In a 44 V drone, two copper bars share out up to 420 A. This part holds them on a bulkhead, insulated from each other. Datum: bulkhead centre, x across, z up.
- Bars 148 x 20 x 3 mm at z +12 (plus) and z −36 (minus). Minus has two 2.9 mm tapping screws at x ±39; plus slides in from the side.
- Cable lugs, 2 mm thick, on M5 x 12 screws with 1.2 mm washers and nuts 8 mm across flats: plus x ±30; minus x ±16 and ±62. The nuts can't be reached from behind.
- Minus leads, ø8, cross the plus bar at x ±16.
- Switch posts ø12 come through at (±62, 12) and bear on the plus bar 9 mm off the bulkhead, with M3 screws 15 mm above and below.
- A cover, 16 mm high inside, screws on.

60 a year.

Hexagon pockets, a bridge and posts in one insulating piece suit powder printing in PA12, with no mould for 60 a year. The base is 156 x 88 mm, and 9 mm thick so that the switch posts end level with the bars.

Six pockets, 8.3 mm across flats, keep the nuts from turning. A screw reaches 5.8 mm below the bar, so the pockets are 7 mm deep. The remaining 2 mm of floor keeps live metal off the bulkhead.

Where the minus leads cross the plus bar, a rubbed lead would short the packs. A bridge 44 mm wide covers the bar there with 1.5 mm of plastic. It clears the bar by 0.3 mm, so the bar slides under it, and it ends before the plus lugs at x ±30.

Two posts, 8 mm thick and 16 mm high, take the cover's screws. A recess 7 mm deep lies between the bars.

CAD program (CadQuery, mm):

```python
"""Bus bar carrier."""

import math

import cadquery as cq

PORT, STARBOARD = 1, -1
CLEAR = {3: 3.4, 4: 4.5, 5: 5.5}     # clearance holes
BAR, BAR_Z, BAR_FEED, BAR_PACK = (148, 20, 3), {"Plus": 12, "Minus": -36}, 62, {"Plus": 30, "Minus": 16}
BAR_SCREW = 39
CARRIER = (156, 88, 9)
CARRIER_Z = -10
COVER_HIGH = 16
COVER_POSTS = [(46, -12), (-46, -12)]
MAIN_POST = 12
MAIN_SCREWS = 30
MAIN_AT = [(hand * BAR_FEED, BAR_Z["Plus"]) for hand in (PORT, STARBOARD)]

LUGS = [
    *((hand * BAR_PACK[pole], z) for pole, z in BAR_Z.items() for hand in (PORT, STARBOARD)),
    *((hand * BAR_FEED, BAR_Z["Minus"]) for hand in (PORT, STARBOARD)),
]
BRIDGE, NUT_POCKET, PILOT = 44, (8.3, 7), 2.4


def make_bar_carrier():
    """X across, Y up (the brief's z), Z away from the bulkhead, whose face is at Z = 0.

    Blind pockets keep the nuts from turning and off the bulkhead; a bridge covers the plus bar where the minus leads cross it."""
    high = CARRIER[2]
    face = cq.Workplane("XY", origin=(0, 0, high))
    low = (True, True, False)

    carrier = (
        cq.Workplane("XY", origin=(0, CARRIER_Z, 0))
        .box(*CARRIER, centered=low)
        .edges("|Z").fillet(4)
    )

    over_bar = cq.Workplane("XY", origin=(0, BAR_Z["Plus"], high))
    carrier = carrier.union(over_bar.box(BRIDGE, BAR[1] + 6, BAR[2] + 1.8, centered=low))
    carrier = carrier.cut(over_bar.box(BRIDGE, BAR[1] + 0.6, BAR[2] + 0.3, centered=low))

    carrier = carrier.union(face.pushPoints(COVER_POSTS).circle(4).extrude(COVER_HIGH))

    # nut pockets, sized across flats
    carrier = carrier.cut(
        face.pushPoints(LUGS)
        .polygon(6, NUT_POCKET[0] / math.cos(math.pi / 6))
        .extrude(-NUT_POCKET[1])
    )

    carrier = carrier.cut(
        cq.Workplane("XY", origin=(0, COVER_POSTS[0][1], 2))
        .box(70, 18, high - 2, centered=low)
        .edges("|Z").fillet(3)
    )

    # pilot holes in the cover posts and for the minus bar
    carrier = carrier.cut(
        face.workplane(offset=COVER_HIGH)
        .pushPoints(COVER_POSTS)
        .circle(PILOT / 2)
        .extrude(-(high + 0.5))
    )
    carrier = carrier.cut(
        face.pushPoints([(v * BAR_SCREW, BAR_Z["Minus"]) for v in (1, -1)])
        .circle(PILOT / 2)
        .extrude(-(high + 0.5))
    )

    # main switch posts and screws
    carrier = carrier.cut(
        cq.Workplane("XY").pushPoints(MAIN_AT).circle(MAIN_POST / 2 + 0.3).extrude(high)
    )
    carrier = carrier.cut(
        cq.Workplane("XY")
        .pushPoints([(x, z + v * MAIN_SCREWS / 2) for x, z in MAIN_AT for v in (-1, 1)])
        .circle(CLEAR[3] / 2)
        .extrude(high)
    )
    return carrier


result = make_bar_carrier()
```
